- Joins a flange motor to the body of a vacuum pump, keeps their shafts in line and lets cooling air in. 2,400 a year.
- Datum: shaft axis and the plate's joint face, towards the body; x sideways, y up.
- Motor: face 25 mm ahead of the joint; spigot 130 mm, 3.5 mm long; four M10 threads on a 165 mm circle at 45°. Its round end shield has a radius of 68 mm. Its mains inlet stands in front of the plate's corner at (-72.5, 104).
- Body: M8 threads at (±72.5, -79), (72.5, 104) and (-16, 104); receiving holes for 6 mm dowels at (26, 104) and (-58, -83). A fan shroud of 1 mm sheet is clamped between plate and body.
- The motor is fitted first; the body screws are then driven from the motor's side.
- A fan behind the joint draws about 13 L/s from around the end shield.
- The motor weighs 15.4 kg, its centre about 120 mm ahead of its face, and has no other support. Torque 7.3 N m.
- The pump's feet run on under the plate, their tops 90 mm below the axis.

The plate carries 151 N × 145 mm = 22 N m at the joint. Over the 183 mm between lower and upper screws that is only 120 N of pull, so alignment and air decide the shape.

I pressure die cast it in A380 as a shallow box, open towards the body, with a 4 mm floor and drafted walls. Solid columns stand only where screws and dowels pass. Both faces and the 130 mm register are then machined, and the dowel holes reamed from the joint face.

The motor screws seat inside the box, 9 mm from the motor's face, and are driven before the plate meets the body. The body screws have 15 mm counterbores open to the motor's side.

Air enters through four arcs of slots between radii of 69 and 79 mm, just outside the end shield. Five ribs cross each arc and tie the motor's ring to the rim. A low gable rises above the top edge.

The lower edge lies at y = -89, 1 mm above the tops of the feet. Level with them, at y = -90, it would have no gap: with some 0.3 mm of casting error and the paint on both, the plate could land on the feet and keep the dowels out of their holes. The dowels' columns are 11 mm wide at the root, so that the lower one stays within the drafted edge, and 2 mm of wall remains below the lower counterbores.

The part in build123d (millimetres):

```python
"""Adaptor plate."""

from math import cos, radians, sin, tan
from build123d import *

CUT = Mode.SUBTRACT
UNDER = (Align.CENTER, Align.CENTER, Align.MAX)
FRONT = (0, 0, -1)
BACK = (0, 0, 1)
SIDES, DRILL_POINT, LEAD_SLOPE = (1, -1), 0.3, tan(radians(30))

class Hole:
    """One kind of hole, and the places where it is cut."""

    def __init__(self, name, how, places, out, d, depth, pitch=0, through=False, lead=0):
        self.name, self.how, self.places, self.out = name, how, places, out
        self.d, self.depth, self.pitch, self.through, self.lead = d, depth, pitch, through, lead


def pairs(*places):
    """Each place and its mirror image across the pump's middle."""
    return [(s * x, *rest) for x, *rest in places for s in SIDES]


def level(z, places):
    return [(x, y, z) for x, y in places]


def ring(radius, count, start=0, centre=(0, 0)):
    turns = [radians(start + 360 * k / count) for k in range(count)]
    return [(centre[0] + radius * cos(a), centre[1] + radius * sin(a)) for a in turns]


HALF_WIDTH = 85
BASE = -89  # 1 mm above the tops of the feet
TOP = 117
CORNER_R = 11
COVER_T = 1
DOWEL_D = 6
ADAPTOR_T = 22
ADAPTOR_WALL = 4
MOTOR_FACE = -25
MOTOR_SPIGOT = 130
MOTOR_SCREWS, MOTOR_SCREW_SEAT = ring(82.5, 4, 45), -16
CORNER_SCREWS, CORNER_SCREW_SEAT, ADAPTOR_DOWELS = [*pairs((72.5, -79)), (72.5, 104)], -13, [(26, 104), (-58, -83)]
ADAPTOR_SCREWS = [*CORNER_SCREWS, (-16, 104)]  # the fourth stands clear of the motor's mains inlet
VENT_R, VENT_SPAN, RIB_ANGLES, GABLE_FOOT, GABLE_TOP = (69, 79), 42, (-28, -14, 0, 14, 28), 40, 135
VENT_TURNS = (0, 90, 180, 270)
BLOCK_TOP = TOP - COVER_T


def drill(holes):
    """Cuts holes into the piece in work; a tap drill runs on three pitches, a reamer's drill 1 mm."""
    tools = []
    for h in holes:
        r, pilot, run_on = h.d / 2, (h.d - (h.pitch or 0.2)) / 2, h.depth + (3 * h.pitch or 1)
        end = [(0, -h.depth - DRILL_POINT * h.d * (h.how == "drill" and not h.through))]
        if h.how in ("tap", "ream") and not h.through:
            end = [(pilot, -h.depth), (pilot, -run_on), (0, -run_on - DRILL_POINT * 2 * pilot * (h.d <= 10))]
        mouth = [(r + LEAD_SLOPE * h.lead, 0), (r, -h.lead)] if h.lead else [(r, 0)]
        tool = Solid.revolve(half_section([(0, 0), *mouth, (r, -h.depth), *end]), 360, Axis.Z)
        tools += [Plane(p, z_dir=h.out).location * tool for p in h.places]
    add(tools, mode=CUT)


def core_pins(pins, stock):
    """Cuts the holes that pins in the die leave, with 3.5 degrees of draft."""
    add([Solid.make_cone(d / 2, d / 2 - 0.061 * depth, depth, Plane(Vector(p) + Vector(out) * stock, z_dir=-Vector(out))) for places, out, d, depth in pins for p in places], mode=CUT)


def half_section(profile):
    """The half section of a round piece, from its (radius, height) corners."""
    return Face(Wire.make_polygon([(r, 0, z) for r, z in profile]))


ADAPTOR_HOLES = [
    Hole("Motor register", "mill", [(0, 0, MOTOR_FACE)], FRONT, MOTOR_SPIGOT, 7, through=True),
    Hole("Corner screw heads", "flat", level(-ADAPTOR_T, ADAPTOR_SCREWS), FRONT, 15, ADAPTOR_T + CORNER_SCREW_SEAT),
    Hole("Corner screws", "drill", level(0, ADAPTOR_SCREWS), BACK, 9, -CORNER_SCREW_SEAT, through=True),
    Hole("Motor screws", "drill", level(MOTOR_SCREW_SEAT, MOTOR_SCREWS), BACK, 11, MOTOR_SCREW_SEAT - MOTOR_FACE, through=True),
    Hole("Dowels", "ream", level(0, ADAPTOR_DOWELS), BACK, DOWEL_D, 9),
    Hole("Pin hole", "drill", [(-73, 73, -ADAPTOR_T)], FRONT, 3, ADAPTOR_WALL, through=True),
]
ADAPTOR_FLOOR = ADAPTOR_WALL - ADAPTOR_T
ADAPTOR_PINS = [([(0, 0, ADAPTOR_FLOOR)], BACK, MOTOR_SPIGOT - 0.6, 8.5), (level(MOTOR_SCREW_SEAT, MOTOR_SCREWS), BACK, 10.6, 10.5),
                (level(0, ADAPTOR_SCREWS), BACK, 14.6, 7), (level(0, ADAPTOR_SCREWS), BACK, 8.6, 14), (level(0, ADAPTOR_DOWELS), BACK, 5.4, 17),
                (level(-ADAPTOR_T, ADAPTOR_SCREWS), FRONT, 14.6, ADAPTOR_T + CORNER_SCREW_SEAT + 0.2)]


def symmetric(right):
    return Face(Wire.make_polygon([*right, *[(-x, y) for x, y in right[::-1]]]))


def adaptor_outline(inset=0):
    with BuildSketch() as outline:
        add(symmetric([(HALF_WIDTH, BASE), (HALF_WIDTH, TOP), (GABLE_FOOT, TOP), (16, GABLE_TOP)]))
        fillet(outline.vertices(), CORNER_R)
        if inset:
            offset(amount=-inset)
    return outline.sketch


def adaptor_casting(stock=0.5):
    inside, face = ADAPTOR_FLOOR, MOTOR_FACE - stock
    with BuildPart() as part:
        extrude(adaptor_outline().moved(Pos(Z=stock)), -ADAPTOR_T - stock, taper=1.2)
        fillet(part.faces().sort_by(Axis.Z)[0].edges(), 1.5)
        with BuildPart(mode=CUT) as hollow:
            with BuildSketch(Plane.XY.offset(stock)) as room:
                add(adaptor_outline(3.2))
                with Locations((0, BLOCK_TOP - 3.5)):
                    Rectangle(200, 50, align=(Align.CENTER, Align.MIN), mode=CUT)  # a rib shuts the coupling's room off from the gable
                with Locations(*[(x + 10 * x / abs(x), y + 10 * y / abs(y)) for x, y in CORNER_SCREWS]):
                    RectangleRounded(41, 41, 9, mode=CUT)
                with Locations(Vector(ADAPTOR_SCREWS[-1]) + (0, 10)):
                    RectangleRounded(21, 41, 9, mode=CUT)
                fillet(room.vertices().filter_by(lambda v: 81 < abs(v.X) and v.Y < 100 or v.Y > TOP - 5 or 55 < abs(v.X) and v.Y < BASE + 4), 3)
                add(symmetric([(GABLE_FOOT - 4, BLOCK_TOP), (15, GABLE_TOP - 3.2)]))
                fillet(room.vertices().filter_by(lambda v: v.Y >= BLOCK_TOP), 2.5)
            extrude(amount=inside - stock, taper=2.5)
            fillet(hollow.faces().sort_by(Axis.Z)[0].edges(), 1)
        with BuildSketch(Plane.XY.offset(inside - 1)), Locations(*ADAPTOR_DOWELS):
            Circle(5.5)  # the lower column stays within the plate's edge
        extrude(amount=stock + 1 - inside, taper=1.5)
        with BuildSketch(Plane.XY.offset(inside - 1)), Locations(*MOTOR_SCREWS):
            Circle(10)
        extrude(amount=MOTOR_SCREW_SEAT + 1 - inside, taper=8)
        with BuildSketch(Plane.XY.offset(-ADAPTOR_T)):
            Circle(VENT_R[0])
            with Locations(*MOTOR_SCREWS):
                Circle(11)
            with Locations(*[Rot(Z=a + b) * Pos(sum(VENT_R) / 2 + 0.5) for a in RIB_ANGLES for b in VENT_TURNS]):
                Rectangle(15, 4)
        extrude(amount=face + ADAPTOR_T, taper=6)
        with BuildSketch(Plane.XY.offset(face)):
            with Locations(*[Rot(Z=b + 5 - VENT_SPAN) for b in VENT_TURNS]):
                add(Face.revolve(Edge.make_line((VENT_R[0], 0), (VENT_R[1], 0)), 2 * VENT_SPAN - 10, Axis.Z))
            with Locations(*[Rot(Z=a + b) * Pos(sum(VENT_R) / 2) for a in RIB_ANGLES for b in VENT_TURNS]):
                Rectangle(15, 4, mode=CUT)
        extrude(amount=inside - face + 0.5, dir=BACK, taper=4, mode=CUT)
        core_pins(ADAPTOR_PINS, stock)
    return part.part


with BuildPart() as part:
    add(adaptor_casting())
    Box(400, 400, -MOTOR_FACE, align=UNDER, mode=Mode.INTERSECT)
    drill(ADAPTOR_HOLES)

result = part.part
```
